- Fills the gap between a reducer's output face and the flange of the shaft it turns, in a robot's roll axis.
- The shaft has its own bearing at the far end, so the gap differs on every arm. It is nominally 2.5 mm. Forcing it shut would load both the bearing and the reducer.
- Both flanges are 116 mm across. Twelve M4 screws on a 107 mm circle, the first at 15°, pass through the gap into the reducer.
- The shaft's 70 mm spigot also passes through, into the reducer.
- Torque: 75 N m steady, 200 N m at peak, both ways.
- Enclosed. The reducer's grease gets past the spigot to the gap, and must not leak out through it: cables lie in the room around the shaft. One per arm, 400 arms a year.

Every arm has its own gap, so thickness is the one size that must be made to measure. The rest can be cut in advance. I laser-cut flat rings from DC01 sheet and grind both faces to the gap found on that arm. A stack of shims would also fill it, but it adds faces that can settle and trap dirt.

The ring is 118 mm outside, so it supports both flanges fully. The bore is 70.4 mm and clears the spigot by 0.2 mm all round; centring stays with the spigot. Twelve 4.5 mm holes pass the screws.

Friction carries the torque. With 4 kN in each screw and a coefficient of 0.12, it holds 12 × 4,000 × 0.12 × 0.0535 = 308 N m, against 200 at peak. Soft steel is enough in pure compression. The ground faces are only oiled for storage, because paint would settle and loosen the screws. At assembly the oil is wiped off, and each face gets a thin bead of anaerobic liquid gasket inside the screw circle, to keep the reducer's grease in. It squeezes out until metal meets metal, so the screws keep their grip.

CAD program (build123d, mm):

```python
"""Roll spacer. Its axis is z, and the face toward the reducer lies at z = 176, not at the origin."""

import math
from functools import cache
from typing import NamedTuple
from build123d import *

DRILL_POINT = 140
PITCH = {3: 0.5, 4: 0.7, 5: 0.8, 6: 1, 8: 1.25, 10: 1.5, 12: 1.75, 16: 2}
CLEARANCE = {3: 3.4, 4: 4.5, 5: 5.5, 6: 6.6, 8: 9, 10: 11, 12: 13.5}
CAP_HEAD = {3: (5.5, 2.5), 4: (7, 3), 5: (8.5, 4), 6: (10, 5), 8: (13, 6), 10: (16, 8), 12: (18, 10)}  # ISO 4762: head, key
COUNTERBORE = {3: 6.5, 4: 8, 5: 10, 6: 11, 8: 15, 10: 18, 12: 20}
CENTRE = ((0, 0),)


def spot(side, level, u=0, v=0):
    return Vector({"X": (level, u, v), "Y": (u, level, v), "Z": (u, v, level)}[side[-1]])


def sign(side):
    return -1 if side[0] == "-" else 1


def seat_plane(side, level, at=(0, 0)):
    """The plane at that level whose normal looks toward the side."""
    return Plane(spot(side, level, *at), x_dir=spot(side, 0, 1, 0), z_dir=spot(side, sign(side)))


def seated(side, level, at=(0, 0), turn=0):
    return seat_plane(side, level, at).location * Rot(0, 0, turn)


def polar(r, angle, centre=(0, 0)):
    return centre[0] + r * math.cos(math.radians(angle)), centre[1] + r * math.sin(math.radians(angle))


def bolt_circle(d, count, start=0, centre=(0, 0)):
    return [polar(d / 2, start + 360 * k / count, centre) for k in range(count)]


def inset(outline, by):
    return [(u, v, r - by) for u, v, r in outline]


def corner_arcs(outline):
    """Start, middle and end of the arc that the outline makes on each of its circles."""
    normals = []
    for (u, v, r), (u2, v2, r2) in zip(outline, outline[1:] + outline[:1]):
        normals.append(math.degrees(math.atan2(v2 - v, u2 - u) - math.acos((r - r2) / math.hypot(u2 - u, v2 - v))))
    arcs = []
    for (u, v, r), first, last in zip(outline, normals[-1:] + normals[:-1], normals):
        sweep = (last - first) % 360 if r > 0 else -((first - last) % 360)
        arcs.append([polar(r, first + sweep * t, (u, v)) for t in (0, 0.5, 1)])
    return arcs


def contour(side, level, outline):
    if len(outline) == 1:
        return Wire.make_circle(outline[0][2], seat_plane(side[-1], level, outline[0][:2]))
    arcs = [[spot(side, level, *p) for p in arc] for arc in corner_arcs(outline)]
    return Wire([edge for arc, after in zip(arcs, arcs[1:] + arcs[:1]) for edge in (Edge.make_three_point_arc(*arc), Edge.make_line(arc[2], after[0]))])


def pad(side, outline, start, end, draft=0, edge=0):
    """An outline extruded from start to end, narrowing by its draft, with the far edge rounded."""
    if draft:
        far = inset(outline, abs(end - start) * math.tan(math.radians(draft)))
        solid = Solid.make_loft([contour(side, start, outline), contour(side, end, far)], ruled=True)
    else:
        solid = Solid.extrude(Face(contour(side, start, outline)), spot(side, end - start))
    return solid.fillet(edge, edges_at(solid, side, end)) if edge else solid


def edges_at(shape, side, level):
    way = spot(side, 1)
    return [e for e in shape.edges() if all(abs((e @ t).dot(way) - level) < 1e-3 for t in (0, 0.4, 1))]


def turned(profile, side="Z", at=(0, 0)):
    """A profile (diameter, level), or (diameter, level, corner radius), revolved about the side's axis."""
    points = [spot(side, p[1], at[0] - p[0] / 2, at[1]) for p in profile]
    face = Face(Wire.make_polygon(points))
    for point, p in zip(points, profile):
        if len(p) > 2:
            face = face.fillet_2d(p[2], [face.vertices().sort_by_distance(point)[0]])
    return Solid.revolve(face, 360, Axis(spot(side, 0, *at), spot(side, 1)))


def hexagon(across_flats, start, end):
    corners = [(*p, start) for p in bolt_circle(across_flats / math.cos(math.pi / 6), 6)]
    return Solid.extrude(Face(Wire.make_polygon(corners)), (0, 0, end - start))


def chamfered(*corners):
    """A turned profile in which each corner (diameter, level, size) is broken at 45 degrees."""
    profile = []
    for before, corner, after in zip(corners[-1:] + corners[:-1], corners, corners[1:] + corners[:1]):
        if len(corner) == 2:
            profile.append(corner)
            continue
        d, z, size = corner
        for other in (before, after):
            way = Vector((other[0] - d) / 2, other[1] - z).normalized() * size
            profile.append((d + 2 * way.X, z + way.Y))
    return profile


def cut(*solids):
    add(list(solids), mode=Mode.SUBTRACT)


class Holes(NamedTuple):
    """Holes that are "drilled", "reamed", "flat" bottomed or "tapped" to that depth."""
    name: str
    side: str
    d: float
    mouth: float
    depth: float
    at: tuple = CENTRE
    kind: str = "drilled"
    through: float = 0  # depth of the drill under a tap or reamer, if not the usual one
    tip: float = DRILL_POINT
    fine: float = 0  # pitch, if not coarse

    pitch = property(lambda self: self.fine or PITCH[self.d])

    @property
    def drill(self):
        """Diameter and depth of the drilled hole."""
        if self.kind == "tapped":
            return round(self.d - self.pitch, 1), self.through or self.depth + 3 * self.pitch
        return (round(self.d - 0.2, 1), self.through or self.depth + 1) if self.kind == "reamed" else (self.d, self.depth)

    def cutters(self):
        core, deep = self.drill
        point = 0 if self.kind == "flat" else core / 2 / math.tan(math.radians(self.tip / 2))
        steps = dict.fromkeys([(0, 0), (self.d, 0), (self.d, self.depth), (core, self.depth), (core, deep), (0, deep + point)])
        return [turned([(d, self.mouth - sign(self.side) * z) for d, z in steps], self.side, p) for p in self.at]

    def threads(self):
        floor = self.mouth - sign(self.side) * self.depth
        return [{"male": False, "d": self.d, "pitch": self.pitch, "from": list(spot(self.side, self.mouth, *p)), "to": list(spot(self.side, floor, *p))} for p in self.at]


class Screws(NamedTuple):
    """A pattern of ISO 4762 screws put in from a side: the heads bear at one level, the thread begins at another."""
    size: int
    length: int
    side: str
    head: float
    face: float
    at: list

    standard = "ISO4762"

    def clear(self, name):
        return Holes(name, self.side, CLEARANCE[self.size], self.head, abs(self.head - self.face) + 1, self.at)

    def sunk(self, name, surface):
        return Holes(name, self.side, COUNTERBORE[self.size], surface, abs(surface - self.head), self.at, "flat")

    def tapped(self, name="screws", through=0):
        depth = math.ceil(self.length - abs(self.head - self.face) + 2 * PITCH[self.size])
        return Holes(name, self.side, self.size, self.face, depth, self.at, "tapped", through)

    def bores(self):
        """Clearance holes as outlines, for sheet."""
        return [[(*p, CLEARANCE[self.size] / 2)] for p in self.at]

    def on(self, link):
        return [link * seated(self.side, self.head, p) * make_cap_screw(self.size, self.length) for p in self.at]


@cache
def make_cap_screw(size, length):
    head, key = CAP_HEAD[size]
    with BuildPart() as screw:
        add(turned(chamfered((0, -length), (size, -length), (size, 0), (head, 0), (head, size, size / 10), (0, size))))
        cut(hexagon(key, size / 2, size))
    return screw.part


BARREL_REAR = 140
ROLL_OUTPUT = 36
ROLL_OUTPUT_SCREWS = Screws(4, 14, "+Z", ROLL_OUTPUT + 8, ROLL_OUTPUT, bolt_circle(107, 12, 15))
ROLL_OUTPUT_PILOT = 70
ROLL_SPACER, SPACER_AT = 2.5, BARREL_REAR + ROLL_OUTPUT
ROLL_SPACER_OUTLINE, ROLL_SPACER_OPENINGS = [(0, 0, 59)], [*ROLL_OUTPUT_SCREWS.bores(), [(0, 0, ROLL_OUTPUT_PILOT / 2 + 0.2)]]
side = "+Z"
level = SPACER_AT
outline = ROLL_SPACER_OUTLINE
openings = ROLL_SPACER_OPENINGS
thickness = ROLL_SPACER

with BuildPart() as sheet:
    add(pad(side, outline, level, level + sign(side) * thickness))
    cut(*[pad(side, opening, level - 2 * thickness, level + 2 * thickness) for opening in openings])

result = sheet.part
```
